When the operator folds the arm too far, its elbow runs into a rubber buffer, and this piece takes the blow. It joins a shelf above to the block that carries the buffers below. Measure from the elbow's axis and the shelf's underside. The shelf is 70 mm wide and ends 157 mm out. The block's top lies 70 mm down and spans 127 to 165 mm out. Between them turns a brake disc of 125 mm radius, which must run clear.

The worst blow is 8 kN, 85 mm below the shelf and 52 mm to one side of the middle: 5.0 kN of it outwards and 6.2 kN sideways. It can come from either side. We build 120 a year.

A plain block of plate, 70 x 70 x 20 mm, standing from 131 to 151 mm out, does this. That leaves 6 mm to the brake disc and 6 mm of shelf outside it for a weld.

The thickness follows from the blow. At the shelf, 5.0 kN x 85 mm bends it across its 20 mm at 92 MPa, and 6.2 kN x 85 mm across its 70 mm at 32 MPa. The worst corner sees 124 MPa, with less than 40 MPa of shear from the twist. At 12 mm the same corner would reach about 310 MPa, too close to the yield of S355 for a weld that is struck again and again.

The full 70 mm width matches the shelf, so both ends get long welds. It is laser cut from 20 mm plate and needs no machining.

CAD program (CadQuery, mm):

```python
"""Stop post, drawn lying flat: z points away from the elbow's axis and x points down.

The origin is the middle of the inner face, 131 mm out from the elbow's axis and 35 mm below the shelf's underside.
"""

import cadquery as cq

DISC_T, DISC_GAP = 8, 5
ELBOW_LENGTH = 86
HUB_T = 16
ARM_BRAKE_RISE = 11  # from the disc to the shelf
STOP_W = 70
STOP_T = 20
STOP_BLOCK_H = 30
ARM_TUBE = 60
FOREARM_PAD_T = 20


def hub_top(length):
    return -length - DISC_GAP - DISC_T


ELBOW_FACE = hub_top(ELBOW_LENGTH) - HUB_T
FOREARM_Z = ELBOW_FACE - FOREARM_PAD_T - ARM_TUBE / 2
STOP_POST_Z = (FOREARM_Z + STOP_BLOCK_H / 2, hub_top(ELBOW_LENGTH) + DISC_T + ARM_BRAKE_RISE)

plate = cq.Workplane("XY").box(
    STOP_POST_Z[1] - STOP_POST_Z[0], STOP_W, STOP_T, centered=(True, True, False)
)

result = plate
```
